The lid closes the loading mouth of a pack opener and is also its guard. It turns with an upright shaft, by hand, 135° to the rear.

Datum is the barrel's axis. The barrel has a 73 mm bore and is 76.2 mm outside; the lid's underside runs 7 mm above its end. The shaft stands 77 mm to the right. Its end is 19.8 mm across, with flats 11.9 mm apart over 5 mm, which run left to right when the lid is shut, an M6 thread, and must enter the lid by 4 mm. A 30 mm sleeve carries the lid from below.

A bridge handle, 20 mm wide, takes two M6 screws 122 mm apart: one into the shaft, the other beyond the barrel on the left, with a nut beneath.

A cam cuts the blade's air at 13° of swing. The bore must stay covered until at least 16°. Somebody may lean on the handle with 250 N. Food area, hot wash, five a year.

As a guard, the lid must still cover the bore after the air is cut. It swings to the rear, so its front edge is the one that uncovers the bore, and that edge reaches 62 mm forward. At 19° the edge has moved back by 77 × sin 19° = 25 mm relative to the bore, and the remaining 36.9 mm still covers the 36.5 mm radius. At the rear 44 mm is enough.

It is one 8 mm plate of 304, cut by laser and polished, with no folds to trap product. The thickness leaves 4 mm above a milled pocket, 22 × 12 mm and 4 mm deep, which takes the shaft's flats. At the pocket the lid is 44 mm wide, so leaning on the handle's far end gives 250 × 122 / (32 × 8² / 6) = 89 MPa.

A round ear of 9 mm radius carries the handle's far screw, 45 mm left of the barrel's axis. There the M6 nut swings past the barrel with about 1 mm to spare.

The model, in build123d:

```python
"""Lid, shut. The origin is on the shaft's axis, at the lid's underside; the barrel's axis lies at x = -77, and the front is toward -y."""

from build123d import *

CLEAR = {3: 3.4, 4: 4.5, 5: 5.5, 6: 6.6}
PIVOT_X = 77
GATE_T = 8
GATE_FRONT = [(-46, 30), (-46, -42), (-20, -62), (36, -62), (92, -12)]
GATE_BACK = [(92, 12), (20, 44), (-30, 44)]
POCKET, POCKET_DEPTH = (22, 12, 3), 4  # the shaft's end bottoms in this pocket
HANDLE_SPAN = 122
EAR_R = 9
ON = (Align.CENTER, Align.CENTER, Align.MIN)
Z = Vector(0, 0, 1)


def pegs(points, way, d, length, mode=Mode.ADD):
    """Round bosses that start at the points and run along way."""
    with Locations(*[Plane(p, z_dir=way).location for p in points]):
        Cylinder(d / 2, length, align=ON, mode=mode)


def holes(points, way, d, depth):
    pegs(points, way, d, depth, Mode.SUBTRACT)


def swing_plate():
    """Outline of the lid about the shaft's axis, from points measured from the barrel's axis."""
    with BuildSketch() as s:
        Polygon(*[(x - PIVOT_X, y) for x, y in GATE_FRONT + GATE_BACK], align=None)
        fillet(s.vertices(), 3)
    return s.sketch


def pocket(z):
    with BuildSketch(Plane.XY.offset(z)) as s:
        RectangleRounded(*POCKET)
    return s.sketch


with BuildPart() as p:
    extrude(swing_plate(), GATE_T)
    pegs([(-HANDLE_SPAN, 0, 0)], Z, 2 * EAR_R, GATE_T)
    extrude(pocket(0), POCKET_DEPTH, mode=Mode.SUBTRACT)
    holes([(0, 0, 0), (-HANDLE_SPAN, 0, 0)], Z, CLEAR[6], GATE_T)

result = p.part
```
